This piece tops a fixed stainless column inside a putty mixer and houses the upper bearing of the agitator shaft. Heights are from the bearing's lower face.

- Below: the column's tube, 88.9 x 3, ends at -22; the joint there is never undone.
- Inside: a ball bearing 40 x 80 x 18. The shaft is located elsewhere, so the bearing must be able to slide 1 mm each way. A shaft collar of 48 mm passes underneath.
- Above: a seal cap lands at +27 with four M5 screws on a 92.5 circle. Its 79.9 spigot enters the bearing's bore, with an O-ring at +23.
- Outside: a pipe of 110.3 bore is lowered over it before the cap goes on.

The bearing presses sideways with up to 2.7 kN. The bore must be true to the column's foot. We build 200 a year.

The bearing's bore must line up with a foot at the far end of a welded tube, and welding pulls. So the piece is turned from 304 hollow bar with stock in the seat. The 80 mm bore is finished only after welding, with the column standing on its foot.

That bore runs from 1 mm below the bearing up to the top face, so the bearing can slide and the cap's O-ring seals in the same diameter. A 70 mm hole goes on through and clears the 48 mm collar.

Outside diameter is 105 mm. That leaves 2.6 mm all round inside the 110.3 pipe, and 3.75 mm of metal on either side of the M5 threads. These are blind, 15 mm deep with 11 tapped. A spigot 6 mm long centres the piece in the tube, and a 3 mm chamfer on the rim above it gives the torch room. At 2.7 kN the seat is pressed with only 1.9 MPa.

The part in OpenSCAD (millimetres):

```openscad
// Sleeve head, drawn at its height in the mixer: the bearing's lower face lies at z = 1218.

$fn = 180;
eps = 0.01;

TAP_DRILL = 4.2;  // M5
CAP_THREAD = [15, 11];  // drilled depth, thread length
BEARING_D = 80;
TOP_BEARING_Z = 1218;
BEARING_FLOAT = 1;  // the reducer's output carries and locates the shaft; this bearing steadies it, and slides in its seat
SLEEVE_D = 88.9;
SLEEVE_WALL = 3;
SLEEVE_TOP = 1196;
HEAD_D = 105;
HEAD_TOP = 1245;
CAP_PCD = 92.5;

SLEEVE_SPIGOT = SLEEVE_D - 2 * SLEEVE_WALL - 0.3;

function toward(from, to, distance) = from + (to - from) / norm(to - from) * distance;

// The half section of a round piece through [diameter, z] corners; a third number chamfers that corner.
module half_section(corners) {
    count = len(corners);
    spots = [for (c = corners) [c[0] / 2, c[1]]];
    polygon([
        for (k = [0 : count - 1])
            let (neighbours = [spots[(k + count - 1) % count], spots[(k + 1) % count]])
                each len(corners[k]) > 2
                    ? [for (n = neighbours) toward(spots[k], n, corners[k][2])]
                    : [spots[k]]
    ]);
}

module turn(corners) {
    rotate_extrude() half_section(corners);
}

// The room of a tapped hole that runs down from z = 0 and ends in the drill's point.
module blind_hole(d, drill, depth, tapped) {
    turn([
        [0, eps],
        [d, eps],
        [d, -tapped],
        [drill, -tapped],
        [drill, -depth],
        [0, -depth - 0.3 * drill]
    ]);
}

difference() {
    turn([
        [70, SLEEVE_TOP - 6, 0.5],
        [SLEEVE_SPIGOT, SLEEVE_TOP - 6, 1],
        [SLEEVE_SPIGOT, SLEEVE_TOP],
        [HEAD_D, SLEEVE_TOP, 3],
        [HEAD_D, HEAD_TOP, 0.5],
        [BEARING_D, HEAD_TOP, 1],
        [BEARING_D, TOP_BEARING_Z - BEARING_FLOAT],
        [70, TOP_BEARING_Z - BEARING_FLOAT]
    ]);
    for (angle = [45 : 90 : 315])
        rotate(angle)
            translate([CAP_PCD / 2, 0, HEAD_TOP])
                blind_hole(5, TAP_DRILL, CAP_THREAD[0], CAP_THREAD[1]);
}
```
